Job: join two vee rollers into a pair that turns together in the cage under a saw's sliding carriage.

Measured from the middle of the pair, each roller reaches from 59.3 to 79 mm, with a bore of 11.97 mm right through. The cage is a steel channel with 2 mm walls, outer faces at 59 mm, and has 12.3 mm holes in which the axle turns. Nothing may stand out beyond the rollers.

The carriage's weight goes from rod to rod through the rollers' rims, so the axle only carries its share of the cage, about 6 N, and keeps both rollers in line. It turns at up to about 105 rpm, dry, in fine wood dust. There are six per saw, 1,800 a year.

With almost no load, wear and straightness decide. The axle turns dry in the edges of two sheet-metal holes, so I choose hardened shaft steel; a soft pin would be grooved by them.

It is a plain cylinder of 12 mm, 158 mm long. In the 11.97 mm bores that gives 0.03 mm of interference, enough to hold the rollers without keys or rings. In the cage's holes it leaves 0.3 mm of play. One diameter from end to end means that both seats are ground in one pass and are in line.

The ends are flush with the rollers' outer faces. A lead-in of 0.5 mm at each end starts the press fit. No shoulders are needed: the rollers' inner ends stand 0.3 mm off the cage and keep the axle in place.

The model, in OpenSCAD:

```openscad
// Roller axle.

$fn = 96;

GUIDE_Y = [-362, -222];
AXLE_D = 12;

// A shaft along z, centred on the origin, with a lead-in at both ends.
module shaft(d, half, lead = 0.5) {
    r = d / 2;
    rotate_extrude()
        polygon([
            [0, -half],
            [r - lead, -half],
            [r, -half + lead],
            [r, half - lead],
            [r - lead, half],
            [0, half]
        ]);
}

module roller_axle() {
    half = (GUIDE_Y[1] - GUIDE_Y[0]) / 2 + 9;
    shaft(AXLE_D, half);
}

roller_axle();
```
